Two suction hoses and a sensor lead, each Ø2.5, and a Ø1 earth wire run along under a robot's elbow and bend upward into a hollow steel post. This part protects them at the post's mouth.
- Seat: Ø17, 3 mm deep, in the underside of the post's foot. The foot's face is the datum, and nothing may stand below it: a plate is screwed flat against it afterwards, with a trough 12 mm wide that brings the lines to the mouth.
- Above the seat a plastic liner of Ø10 bore carries on.
- As the arm works, the lines twist by half a turn each way and rub on whatever they touch.
- Nothing may shed metal, or come loose over the years.
- 150 are needed each year.

The lines would chafe on a steel edge, so the mouth is lined with acetal, which is slippery and turns cleanly. It is made from tube, flared end first.

All the height there is goes into the flare: a quarter round of 2.9 mm radius, from Ø15.8 at the face to Ø10 at the top. It meets the liner's bore flush, so the lines find no step on their way up.

The outside is Ø17.06, 0.06 mm over its seat. It is pressed in, with no screw or adhesive. Its own grip holds it until the plate is on. Acetal relaxes over the years, and from then on the plate, which lies under the rim on both sides of the trough, keeps it from dropping out. A 0.3 mm chamfer at the upper edge starts it into the seat. At the face, a rim about 0.6 mm wide remains outside the flare.

The bush is 2.9 ±0.05 mm tall. Were it just as tall as the seat is deep, one turned 0.1 mm too tall would stand below the face and hold the plate off. Pressed home in a seat of 3 mm, it ends 0.05 to 0.15 mm inside the face. Once its grip has gone it can sink that far onto the plate, which opens a slot at the liner too narrow for even the Ø1 wire.

CAD program (build123d, mm):

```python
"""Elbow bush. It lines the post's foot, where the lines bend up."""

from build123d import *

THROAT, BUSH_D, BUSH_FLARE = 10, 17, 2.9  # bore at the top, diameter of the seat, and radius of the flare, which is also the bush's height: ±0.05, to stay inside a seat 3 deep
PRESS = 0.06

outside, mouth = (BUSH_D + PRESS) / 2, THROAT / 2 + BUSH_FLARE
with BuildPart() as part:
    with BuildSketch(Plane.XZ):
        with BuildLine():
            Polyline((mouth, 0), (outside, 0), (outside, BUSH_FLARE - 0.3), (outside - 0.3, BUSH_FLARE), (THROAT / 2, BUSH_FLARE))
            CenterArc((mouth, BUSH_FLARE), BUSH_FLARE, 180, 90)
        make_face()
    revolve(axis=Axis.Z)

result = part.part
```
